Each side of a mobile robot has a swinging arm, cut from 20 mm steel plate, that turns a few degrees on a fixed 20 mm pin. This part joins the arm to the pin's bushes.

Measure along the pin from the inner lug's face. The arm's plate lies from 2 to 22 mm, and the outer lug's face is at 62 mm. The plate has a 32 mm bore on the pin's axis and four M6 threads on a 46 mm circle. Two bought flanged bushes run on the pin: 23 mm outside, 15 mm long, with flanges 30 mm across and 1.5 mm thick that must face the lugs.

The pin carries up to 1,900 N vertically. When the robot turns, its wheel adds twists of 98 N m about the vertical and 60 N m about the direction of travel. 200 a year, indoors, no regreasing.

Twist decides the length. Two 10 mm bushes inside the plate alone would have centres 10 mm apart, and 98 N m would load each with 9.8 kN. A boss 58 mm long puts the centres of the 15 mm bushes 43 mm apart. The sideways force drops to 2.3 kN, and with the vertical forces a bush sees up to 3.3 kN, or 11 MPa. The bush flanges make 61 mm in all, so 1 mm of play is left between the lugs.

The part is turned from C45. One 23 mm bore runs right through and is cut in the same chucking as spigot and flange, so both bushes line up with each other and with the arm. The 31.97 mm spigot fills the plate's bore and carries the load; a 60 by 8 mm flange takes four M6 screws. Beyond it the body is 34 mm across, which leaves a 5.5 mm wall and room for the screw heads.

The model, in build123d:

```python
"""Pivot boss. Holds both bushes of a rocker (the swinging arm) in one bore; its spigot passes through the rocker, and its flange is screwed to it.

z runs outward along the pin from the inner face of the rocker's plate, which lies 2 mm from the inner lug's face."""

from build123d import *

CLEAR = {3: 3.4, 4: 4.5, 5: 5.5, 6: 6.6, 8: 9, 10: 11, 12: 13}  # clearance holes, ISO 273
ROCKER_T = 20
BUSH_D = 23
BOSS_D = 34
BOSS_L = 38
BOSS_SPIGOT, BOSS_FLANGE, BOSS_PCD = 32, (60, 8), 46
PIVOT_L = ROCKER_T + BOSS_L


def circle(pcd, count=4, start=45):
    """Holes evenly spaced on a bolt circle."""
    return [polar(pcd / 2, start + 360 * k / count) for k in range(count)]


def holes(d, points, on=Location(), deep=None):
    """Drills the piece in hand: right through, or only so deep under the face."""
    with Locations(*[on * Pos(*point) for point in points]):
        Cylinder(d / 2, 2 * (deep or 60), mode=Mode.SUBTRACT)


def contour(steps):
    """The (diameter, z) corners of a turned outline; a third number chamfers that corner."""
    corners = []
    for k, (d, z, *size) in enumerate(steps):
        if not size:
            corners.append((d, z))
            continue
        for other in (steps[k - 1], steps[(k + 1) % len(steps)]):
            way = Vector((other[0] - d) / 2, other[1] - z).normalized() * size[0]
            corners.append((round(d + 2 * way.X, 3), round(z + way.Y, 3)))
    return corners


def half_section(steps):
    """The sketch that is revolved about z."""
    with BuildSketch(Plane.XZ) as half:
        Polygon(*[(d / 2, z) for d, z in contour(steps)], align=None)
    return half.sketch


BOSS_SHOULDER = ROCKER_T + BOSS_FLANGE[1]
BOSS = [(BUSH_D, 0, 0.5), (BOSS_SPIGOT - 0.03, 0, 0.5), (BOSS_SPIGOT - 0.03, ROCKER_T), (BOSS_FLANGE[0], ROCKER_T, 0.5), (BOSS_FLANGE[0], BOSS_SHOULDER, 0.5),
        (BOSS_D, BOSS_SHOULDER), (BOSS_D, PIVOT_L, 0.5), (BUSH_D, PIVOT_L, 0.5)]

with BuildPart() as boss:
    revolve(half_section(BOSS), Axis.Z)
    holes(CLEAR[6], circle(BOSS_PCD))

result = boss.part
```
